- Job: close the open back of a track in a robot's stand, so that the overrun slider and its two crush tubes cannot come out.
- Datum: middle of the track, on the stand's flat rear face.
- The track is 117.6 mm long and 20.6 mm high. Above it a slot 86 mm wide, for the slider's head, is open to the top of the stand. The slider lies 0.3 mm below the face.
- The rear face is 144 mm wide. It is free from 17 mm below the datum, where a connector box begins, to 19 mm above.
- M4 threads in the face at 65.5 mm to either side, 8 mm below and 10 mm above the datum.
- In a crash the slider is driven along the track with about 6 kN, and may lean on this part. It reaches from 10 mm below the datum to 40 mm above. A lug on the robot's turning column strikes its head about 35 mm above the datum, and at first pushes 9.6° outward from the track's line, toward this part.
- After a crash it comes off, so that the tubes can be renewed.
- 1,000 a year; dust and splashes.

Most of the crash force runs along the track into the stand. At first the lug also pushes the slider's head outward, with 6 x tan 9.6° = 1.0 kN, and this part has to keep the slider from tipping out. A flat plate can do that if it is 8 mm thick.

I cut it from 8 mm S235 by laser, drill its holes, which are too narrow for a clean laser cut at that thickness, and zinc plate it. It rests on the face below the track and beyond both its ends. Over the slot its upper edge spans 86 mm free, and against a push from inside the whole plate spans the 131 mm between its screws, so a leaning slider has to be tried in the crash test. The plate is 144 x 32 mm, as wide as the face, with 4 mm corners. It reaches from 15 mm below the datum to 17 mm above, which leaves 2 mm to the connector box and 2 mm to the top of the face.

The slider's lean sets the thickness. The push on the head acts 45 mm above the slider's foot and the plate's upper edge lies 27 mm above it, so that edge can take 1.0 x 45 / 27 = 1.7 kN. In mid-span that is 56 N m. On a 4 mm plate, with a section of 85 mm³, it makes about 650 MPa, and still 325 MPa if the screws hold the ends stiffly; S235 yields at 235 MPa. Such a plate would bend and could let the slider out. Twice the thickness quarters the stress, to about 163 MPa. The screws are M4 x 16, which keeps 8 mm in the threads.

Four plain 4.5 mm holes take the screws, all beyond the ends of the track. With these out, the plate lifts away and the tubes can be reached with nothing else dismantled.

CAD program (CadQuery, mm):

```python
"""A1 stop cover."""

import cadquery as cq

CLEARANCE = {2.5: 2.9, 3: 3.4, 4: 4.5, 5: 5.5, 6: 6.6, 10: 11}
HUMP_Y = 72
STOP_COVER, STOP_COVER_T, STOP_COVER_SCREWS = (-HUMP_Y, HUMP_Y, -15, 17, 4), 8, [(s * 65.5, z) for s in (1, -1) for z in (-8, 10)]  # thick enough to hold a leaning slider; the screws are M4 x 16, their holes drilled

x0, x1, y0, y1, r = STOP_COVER

result = (
    cq.Workplane("XY")
    .center((x0 + x1) / 2, (y0 + y1) / 2)
    .rect(x1 - x0, y1 - y0)
    .extrude(STOP_COVER_T)
    .edges("|Z")
    .fillet(r)
    .faces(">Z")
    .workplane(origin=(0, 0, STOP_COVER_T))
    .pushPoints(STOP_COVER_SCREWS)
    .hole(CLEARANCE[4])
)
```
